A tilting camera platform needs an upright plate that joins it to the servo's horn. Measure from the tilt axis, with x toward the platform. The horn lies on the inner face; its arms are 3.3 mm thick, with holes for 9.5 mm long #2 screws at radius 19.4 mm at -45 and 135 degrees and 18.5 mm at 45 and 225 degrees. Its 5.6 mm centre screw goes in from outside. The platform is a 6.35 mm plate lying square across the end, its underside at x = 29.2. It has a 12.9 x 6.8 mm slot in the middle of its width, centred 5.6 mm from its outer edge, and two #4 screws 21.2 mm apart that reach 6.9 mm past its underside; a camera may rest over the slot. The camera pulls 2.8 N in any direction at x = 60.5, 27.5 mm to the horn's side of the slot, and a stalled servo gives 0.94 N m. Away from the platform there is room to 29 mm from the axis. Yearly need: 1,000.

Two #4 screws have to enter the edge of this plate, so it is routed from 6.35 mm ABS sheet, which leaves 2 mm of plastic on each side of a 2.3 mm pilot. The same thickness stops the horn screws 3.15 mm into the 3.3 mm arms. The pilots are 8.5 mm deep, 1.6 mm past the screws' tips, and are drilled in a jig because the router can't reach the edge.

A 12.5 mm tab enters the platform's slot with 0.2 mm of play at each end, and backs up the screws if a sideways knock shifts the platform. It ends 0.3 mm below the camera's face, so the camera sits flat. The cutter leaves a round relief of 1.6 mm radius in each flank, so the platform can lie hard on the shoulders; the tab's neck is then 9.3 mm wide.

Round the axis the outline follows the horn: four lobes, 22.6 mm out, leave at least 1.9 mm outside each screw hole. Scallops and a 10 mm window between them save weight. Another 10 mm hole admits the centre screw and driver.

The model, in OpenSCAD:

```openscad
// Side plate. Inner face, where the horn lies, on z = 0 (the sheet's smooth side; its grained side is outside), tilt axis at the origin, tab toward +x.

$fn = 96;

SHEET = 6.35;
ACCESS_D = 10;  // passes the horn's centre screw and its driver
CLEAR_2 = 2.6;
PILOT_4 = 2.3;  // a #4 screw forms its thread in this
PILOT_MOUTH = 3;  // lead-in of a pilot
LOBE_AT = 10.7;  // side plate: a lobe over each arm of the horn
LOBE_R = 7.5;
SCALLOP_AT = 16.3;
SCALLOP_R = 4;
WINDOW_AT = 17.6;
WINDOW_D = 10;
SHOULDER = 29.2;  // the top plate's underside from the tilt axis
SHOULDER_W = 29.4;
TAB_W = 12.5;
TAB_LEAD = 0.3;
TAB_SHORT = 0.3;  // in a thin sheet too the tab stays under the camera's seat
TAB_RELIEF_R = 1.6;  // cutter's run-out in the tab's flanks
EDGE_PILOT_DEPTH = 8.5;
TOP_SCREW_PITCH = 21.2;
ARMS = [[23, 19.4], [21.2, 18.5]];  // long and short pair: reach, outer hole
HORN_TURN = 45;  // the arms lie on the plates' diagonals
eps = 0.01;

function polar(radius, angle) = radius * [cos(angle), sin(angle)];

// Points of an arc, both ends included.
function arc(centre, radius, from, to) =
    let (steps = ceil(abs(to - from) / 360 * $fn))
    [for (i = [0:steps]) centre + polar(radius, from + (to - from) * i / steps)];

// The four outer holes of a horn whose long arms lie at that angle.
module horn_holes(turn) {
    for (k = [0:3])
        translate(polar(ARMS[k % 2][1], turn + 90 * k))
            translate([0, 0, -eps])
                cylinder(d = CLEAR_2, h = SHEET + 2 * eps);
}

module half_outline() {
    lobe = [-LOBE_AT, LOBE_AT];
    hollow = [0, SCALLOP_AT];
    gap = hollow - lobe;
    flank = atan2(gap.y, gap.x) + acos((LOBE_R + SCALLOP_R) / norm(gap));  // normal of the line from lobe to scallop
    corner = [SHOULDER, SHOULDER_W / 2];
    reach = corner - [LOBE_AT, LOBE_AT];
    slant = atan2(reach.y, reach.x) + acos(LOBE_R / norm(reach));  // normal of the edge from lobe to shoulder
    tip = SHOULDER + SHEET - TAB_SHORT;

    difference() {
        polygon(concat(
            arc([-SCALLOP_AT, 0], SCALLOP_R, 0, 90 - flank),
            arc(lobe, LOBE_R, 270 - flank, flank),
            arc(hollow, SCALLOP_R, 180 + flank, 360 - flank),
            arc([LOBE_AT, LOBE_AT], LOBE_R, 180 - flank, slant),
            [
                corner,
                [SHOULDER, TAB_W / 2],
                [tip - TAB_LEAD, TAB_W / 2],
                [tip, TAB_W / 2 - TAB_LEAD],
                [tip, 0]
            ]
        ));
        translate([SHOULDER + TAB_RELIEF_R, TAB_W / 2])
            circle(TAB_RELIEF_R);
    }
}

module side_plate_outline() {
    half_outline();
    mirror([0, 1]) half_outline();
}

// Pilot down from z = 0, with a 90 degree lead-in.
module edge_pilot() {
    translate([0, 0, -EDGE_PILOT_DEPTH])
        cylinder(d = PILOT_4, h = EDGE_PILOT_DEPTH + eps);
    translate([0, 0, -PILOT_MOUTH / 2])
        cylinder(r1 = 0, r2 = PILOT_MOUTH / 2 + eps, h = PILOT_MOUTH / 2 + eps);
}

difference() {
    linear_extrude(SHEET) side_plate_outline();
    translate([0, 0, -eps])
        cylinder(d = ACCESS_D, h = SHEET + 2 * eps);
    translate([WINDOW_AT, 0, -eps])
        cylinder(d = WINDOW_D, h = SHEET + 2 * eps);
    horn_holes(-HORN_TURN);
    for (side = [-1, 1])
        translate([SHOULDER, side * TOP_SCREW_PITCH / 2, SHEET / 2])
            rotate([0, 90, 0])
                edge_pilot();
}
```
